Between the two metal hubs of a small jaw coupling goes an elastic piece that passes 4 N m both ways, takes up slight misalignment and leaves no backlash when the motor reverses. The need is 2,000 a year.

Take the coupling's axis and its middle plane as datum. Each hub has two jaws, which reach from 7.5 to 15 mm radius; together the four leave gaps of 7 mm, centred at 45, 135, 225 and 315 degrees. The hub bodies face each other 5.5 mm to either side of the middle plane, and each hub's jaws stop 0.8 mm short of the other body. The hubs should not be able to creep together. It is pushed in by hand, among oil splashes and dust.

Backlash goes only if the lobes are squeezed, so they are 7.4 mm wide in the 7 mm gaps. A straight lobe of that width would be hard to push in by hand. Each one therefore narrows by 2.5 degrees from the middle plane to both faces, where it is just under 7 mm and finds its own way in. The same slope is the draft for the mould.

The piece is injection moulded in thermoplastic polyurethane, which is elastic and stands oil. At 4 N m two lobes work, each with about 190 N on 76 mm² of flank, or 2.5 MPa.

The body is 10 mm thick. Pips 0.5 mm high on both faces of every lobe fill the 11 mm between the hubs and keep them apart, while touching them only at small spots. The lobes reach 14.9 mm radius, just inside the jaws' rim. The 14.6 mm centre clears the jaws and has an 8 mm hole.

The part in OpenSCAD (millimetres):

```openscad
// Spider.

$fn = 96;

HUB_D = 30;
LOBE_W = 7;
SPIDER_T = 10;
PIP_H = 0.5;
SPIDER_HUB_D = 14.6;
SPIDER_BORE = 8;
PIP_D = 2.5;
PIP_PCD = 22;
PRELOAD = 0.4;
CROWN = 2.5;  // degrees; the lobes' draft leads them in between the jaws

half_t = SPIDER_T / 2;
half_w = (LOBE_W + PRELOAD) / 2;
draft = half_t * tan(CROWN);
tip_r = HUB_D / 2 - 0.1;
eps = 0.01;

// Two cones base to base: radius r_mid at z = 0, r_end at z = -h and z = h
module double_cone(r_mid, r_end, h) {
    rotate_extrude()
        polygon([
            [0, -h],
            [r_end, -h],
            [r_mid, 0],
            [r_end, h],
            [0, h]
        ]);
}

// Bar along x, its sides drafted both ways from the middle
module bar() {
    rotate([90, 0, 90])
        linear_extrude(height = HUB_D, center = true)
            polygon([
                [-half_w, 0],
                [-half_w + draft, -half_t],
                [half_w - draft, -half_t],
                [half_w, 0],
                [half_w - draft, half_t],
                [-half_w + draft, half_t]
            ]);
}

// Two crossed bars with drafted sides, trimmed to the hub's diameter
module body() {
    difference() {
        union() {
            intersection() {
                union() {
                    for (a = [45, 135])
                        rotate([0, 0, a])
                            bar();
                }
                double_cone(tip_r, tip_r - draft, half_t);
            }
            double_cone(SPIDER_HUB_D / 2, SPIDER_HUB_D / 2 - draft, half_t);
        }
        double_cone(
            SPIDER_BORE / 2,
            SPIDER_BORE / 2 + draft * (half_t + eps) / half_t,
            half_t + eps
        );
    }
}

// Pips on the lobes' faces
module pips() {
    for (a = [45 : 90 : 315])
        rotate([0, 0, a])
            translate([PIP_PCD / 2, 0, half_t - eps])
                cylinder(h = PIP_H + eps, r1 = PIP_D / 2, r2 = PIP_D / 2 - 0.2);
}

union() {
    body();
    pips();
    mirror([0, 0, 1])
        pips();
}
```
